- Upper housing of a benchtop vortex mixer, by which its 2.8 kg is lifted. 3,000 a year.
- Datum: mixing axis at bench level; y rearward, mm.
- Base below: the joint is 27 high in front, 42 at y = 37, 31 at the rear. Its socket pad, 28 wide, rises to 46 there. M4 screws come up at x ±47, y -106.5 and 71.5; seats 25 high.
- Drive inside reaches x ±54 at height 68, ±50 at 108.5.
- Above, a 28 neck orbits 2 off axis, down to 116.5, under a 93 disc whose rim comes down to 129. A silicone boot's cuff, 41.6 inside, is tied on at 114.5 to 118.3.
- Film-covered control panel: leans back 22°, centre y -98.5, height 61.5. From there: display 30.2 x 10.7, under a pane 32.4 x 15 x 1 (0, 16.5), 13.5 key (0, -0.5), 20.2 rocker hole (-15, -15.5), 7 encoder bush (15, -15.5), 3 mm lamps (-19, 20), (-19, 11.5), (0, -25.5), M3 board studs (±30.5, ±26.5).
- IP21; wiped with 70% ethanol.

The shell carries little more than finger presses and the machine's weight when lifted, so its form follows the drive, the panel and the spills. At 3,000 a year I mould it in ABS with 2.5 mm walls. Daily ethanol on the stressed screw bosses is to be tested.

- **Sides:** they lean in by 5.7°, which frees them from the mould and still clears the drive by about 2.5 mm at both heights.
- **Opening:** 39 mm leaves 3.5 mm round the orbiting neck. A 42 mm collar stands 2 mm above the roof's crown and turns spills aside. Below the roof it continues as the boot's spigot, 0.4 mm larger than the cuff.
- **Panel:** it lies in a recess that one slide forms, pulled out level. Square recess walls would lock the slide at a 22° lean, so they flare by 28°. The holes flare downward for the same reason.
- **Screw bosses:** they take brass inserts 8 mm long, and are cored right up to the wall, which spares them a solid root. But the walls slope across them, and where the core runs out, boss and wall together are still some 5 mm thick, twice the wall. That will sink the visible face at the four corners, so the mould needs a fine texture there to hide it, and the first mouldings must show whether it does.

CAD program (build123d, mm):

```python
"""Shell. The mixing axis stands at x = 0, y = 20 here, so y is 20 more than in the brief; z = 0 is the bench."""

import math
from functools import cache
from itertools import accumulate
from build123d import *

CUT = Mode.SUBTRACT
ROWS = [(-102.5, 0, -87.5, 0), (-95, 26.5, -79.5, 26.5), (-84, 58.5, -67.5, 58.5), (-70, 90, -54, 88.5), (-61, 107, -47.5, 100),
        (-52, 115.5, -40.5, 106.5), (-38, 119, -29, 110), (-14, 121, -10, 111.5), (17, 122.5, 17, 112.5), (49, 120.5, 43, 111.5),
        (69, 119, 58, 110), (80.5, 116.5, 67, 108), (87, 110, 72.5, 103.5), (90, 98, 75.5, 93.5), (95.5, 58, 80.5, 58), (100.5, 0, 85.5, 0)]
FLANK_X, FLANK_Y, FLANK_R, FLANK_LEAN = 65, 5, 520, 5.7  # widest place at the bottom, bow in plan, lean
EDGE_X, EDGE_LEAN, EDGE_R = 53.5, 0.08, 4  # where front, roof and rear meet the bevels
RIM = [(-130, 20.5), (-17, 37), (57, 42.5), (130, 22)]  # seam between shell and base
BOTTOM = 11.5
WALL = 2.5
SEAM = 0.2
AXIS_Y, COLLAR_D, OPENING_D, COLLAR_TOP = 20, 42, 39, 124.5
AXIS = (0, AXIS_Y)
CORNERS = [(x, y) for x in (-47, 47) for y in (-86.5, 91.5)]
CORNER_SEAT, INSERT_L = 25, 8
PAD_W, PAD_TOP = 28, 46  # raised pad round the supply socket
PANEL = Plane(Location((0, -78.5, 61.5), (90 - 22, 0, 0)))
PANEL_H = 67
PANEL_LOW = 77.5
PANEL_HIGH = 70.5
PANEL_R = 3
PANEL_T = 2.5
RECESS_SLOPE = 28
DISPLAY_AT, KEY_AT, ROCKER_AT, KNOB_AT = (0, 16.5), (0, -0.5), (-15, -15.5), (15, -15.5)
LAMPS = [(-19, 20), (-19, 11.5), (0, -25.5)]
WINDOW = (31, 11.5)
KEY_D = 13.5
ROCKER_D = 20.2
PANE, PANE_T = (32.4, 15), 1
ENCODER_BUSH = 7
BOARD_HOLE = 3.4
STANDOFFS = [(x, y) for x in (-30.5, 30.5) for y in (-26.5, 26.5)]
SINK_D = 6.9
BOOT_Z = 114.5


def turn(*points, mode=Mode.ADD):
    """Revolves a half section of (radius, z) points about Z."""
    add(Solid.revolve(Face(Wire.make_polygon([(r, 0, z) for r, z in points])), 360, Axis.Z), mode=mode)


def rod(d, z0, z1, draft=0, mode=Mode.ADD):
    """A round of diameter d at z0, which narrows by draft toward z1."""
    turn((0, z0), (d / 2, z0), (d / 2 - abs(z1 - z0) * math.tan(math.radians(draft)), z1), (0, z1), mode=mode)


def countersink(mode=Mode.ADD):
    turn((0, 0), (SINK_D / 2, 0), (1.5, 1.5 - SINK_D / 2), (0, 1.5 - SINK_D / 2), mode=mode)


def flank(y, z):
    return FLANK_X - FLANK_R + math.sqrt((FLANK_R - (z - BOTTOM) * math.tan(math.radians(FLANK_LEAN))) ** 2 - (y - FLANK_Y) ** 2)


@cache
def hull(inset):
    """The housing's form, moved in by inset: a band over front, roof and rear, a bevel each side, and two bowed, leaning flanks."""
    steps = [0, *accumulate(math.dist(a[:2], b[:2]) for a, b in zip(ROWS, ROWS[1:]))]
    rail = lambda points: Wire([Edge.make_spline(points, parameters=steps), Edge.make_line(points[-1], points[0])])
    outline = Edge.make_spline([(0, y, z) for y, z, _, _ in ROWS], parameters=steps)
    edge, crease = [], []
    for y, z, cy, cz in ROWS:
        inward = outline.tangent_at(Vector(0, y, z)).cross(Vector(1, 0, 0)) * inset
        edge.append(Vector(EDGE_X - EDGE_LEAN * z - 0.65 * inset, y, z) + inward)
        crease.append(edge[-1] + (Vector(flank(cy, cz) - inset, cy, cz) + inward * 0.3 - edge[-1]) * 1.15)
    half = [edge, crease, [Vector(80, p.Y, p.Z) for p in crease]]
    band = Solid.make_loft([rail([Vector(-p.X, p.Y, p.Z) for p in row]) for row in half[::-1]] + [rail(row) for row in half], ruled=True)
    radius, rise = FLANK_R - inset, 120
    cone = Solid.make_cone(radius, radius - rise * math.tan(math.radians(FLANK_LEAN)), rise, Plane((FLANK_X - FLANK_R, FLANK_Y, BOTTOM), (0, 1, 0)))
    body = band.intersect(cone).solids()[0].intersect(cone.mirror(Plane.YZ)).solids()[0]
    return body.fillet(EDGE_R - inset, sorted((e for e in body.edges() if e.length > 300), key=lambda e: abs(e.center().X))[:2])


@cache
def under_rim(lift):
    """All that lies under the seam, raised by lift."""
    with BuildPart() as part:
        with BuildSketch(Plane.YZ.shift_origin((0, 0, lift))) as side:
            with BuildLine():
                ThreePointArc(*RIM[:3])
                Polyline(RIM[2], RIM[3], (RIM[3][0], -20), (RIM[0][0], -20), RIM[0])
            make_face()
            fillet(side.vertices().sort_by(Axis.Y)[-1], 40)
        extrude(amount=120, both=True)
    return part.part


def panel_outline(grow=0, above=0):
    with BuildSketch() as outline:
        low, high, half = PANEL_LOW / 2 + grow, PANEL_HIGH / 2 + grow, PANEL_H / 2 + grow
        Polygon((-low, -half), (low, -half), (high, half + above), (-high, half + above), align=None)
        fillet(outline.vertices(), PANEL_R + grow)
    return outline.sketch


def pad_form(grow=0):
    """The socket's pad, seen from the rear."""
    with BuildPart() as part:
        with BuildSketch(Plane.XZ.offset(-88)) as rear:
            half = PAD_W / 2 + grow
            Polygon((-half - 1.5, 26), (half + 1.5, 26), (half, PAD_TOP + grow), (-half, PAD_TOP + grow), align=None)
            fillet(rear.vertices().group_by(Axis.Y)[-1], 3 + grow)
        extrude(amount=-16)
    return part.part


def panel_hole(at, w, h=None, depth=PANEL_T):
    """A round or oblong hole. It flares downward under the overlay, so that the mould's slide can leave it level."""
    flare, ends = 0.43 * depth, []
    for z, more in ((-depth, 0), (0, flare)):
        with BuildSketch(PANEL.offset(z)) as end, Locations((at[0], at[1] - more / 2)):
            RectangleRounded(w + more / 8, h + more, 0.6) if h else Ellipse(w / 2 + more / 4, w / 2 + more / 2)
        ends.append(end.sketch.face())
    loft(ends)


@cache
def make_shell():
    with BuildPart() as room:
        add(hull(WALL))
        loft([(PANEL.offset(-PANEL_T) * panel_outline(1.5, -1.5)).face(), (PANEL.offset(4) * panel_outline(4, 16.5)).face()], mode=CUT)
        add(under_rim(SEAM))
        with Locations(*[(x, y, CORNER_SEAT) for x, y in CORNERS]):  # screw bosses, cored up to the wall
            turn((2.5, 0), (4.6, 0), (5.4, 85), (1.7, 85), (2.5, INSERT_L), mode=CUT)
        with Locations(AXIS):  # spigot for the boot
            rod(COLLAR_D, BOOT_Z, COLLAR_TOP, -0.6, mode=CUT)
    with BuildPart() as openings:
        extrude(PANEL * panel_outline(), amount=8, taper=-RECESS_SLOPE)
        panel_hole(DISPLAY_AT, PANE[0] + 0.4, PANE[1] + 0.4, PANE_T)
        panel_hole(DISPLAY_AT, *WINDOW)
        panel_hole((ROCKER_AT[0] - ROCKER_D / 2, ROCKER_AT[1]), 2.4, 2.6)  # keyway for the rocker
        for at, d in [(KEY_AT, KEY_D + 0.5), (ROCKER_AT, ROCKER_D), (KNOB_AT, ENCODER_BUSH + 0.6), *[(at, 3.6) for at in LAMPS], *[(at, BOARD_HOLE) for at in STANDOFFS]]:
            panel_hole(at, d)
        with Locations(PANEL), Locations(*STANDOFFS):  # countersinks under the overlay
            countersink()
    with BuildPart() as part:
        add(hull(0))
        with Locations((0, AXIS_Y)):
            rod(COLLAR_D, COLLAR_TOP, COLLAR_TOP - 4, -1)
            rod(OPENING_D, COLLAR_TOP, BOOT_Z - 1, 0.6, mode=CUT)
        add([room.part, openings.part, pad_form(0.3)], mode=CUT)
    return part.part


result = make_shell()
```
